- Holds a pair of ball bearings in the tail of an oil-filled underwater thruster, so that ahead thrust reaches the housing.
- Datum: front face of the bearings, on the shaft's axis.
- Bearings: outer rings 19 mm across; inner rings 10.2 mm across, turning. They stand 0.25 mm proud of the housing.
- Housing: 38.4 mm bore round this part. Three M2.5 threads at radius 14.5, at 0, 120 and 240°, for button-head screws at 0.15 N m.
- Oil must pass to a 2 mm drilling in the housing at radius 12, 180°.
- The motor's windings begin 4.5 mm in front of the datum; the screw heads need 1.4 mm of that.
- Load: 69 N steady and 200 N in a knock, both forwards.
- 1,000 a year, fitted by hand.

A flat ring does this job, so I cut it by laser from 2 mm stainless 304 and tumble off the burrs. With the 1.4 mm screw heads in front, it stays 1.1 mm clear of the windings.

The 15.5 mm hole leaves metal over the outer rings' edge only, well away from the turning inner rings. The outside is 37 mm, an easy drop into the 38.4 mm bore.

Each screw at 0.15 N m pulls about 0.15 / (0.2 × 0.0025) = 300 N. Three make 900 N, so a 200 N knock does not lift the plate off the bearings.

Only one oil hole is needed, at 180°. I cut three, midway between the screws at radius 12 and 2.9 mm like the screw holes. The plate then works in any of its three positions and either way up, and nobody can block the oil by fitting it wrongly.

CAD program (CadQuery, mm):

```python
"""Bearing plate."""

import cadquery as cq
import math

oil_way_r = 12
screw_clearance_d = 2.9
plate_d, plate_bore, plate_t, plate_screw_r = 37, 15.5, 2, 14.5
plate_screw_angles = (0, 120, 240)
fill_angle = 180


def polar(r, angle):
    return r * math.cos(math.radians(angle)), r * math.sin(math.radians(angle))


plate_holes = [(screw_clearance_d, r, a + step) for a in plate_screw_angles for r, step in ((plate_screw_r, 0), (oil_way_r, fill_angle))]  # screws, and oil between them

plate = cq.Workplane("XY").circle(plate_d / 2).circle(plate_bore / 2).extrude(plate_t)
holes = (
    cq.Workplane("XY")
    .pushPoints([polar(r, angle) for _, r, angle in plate_holes])
    .circle(screw_clearance_d / 2)
    .extrude(plate_t)
)

result = plate.cut(holes)
```
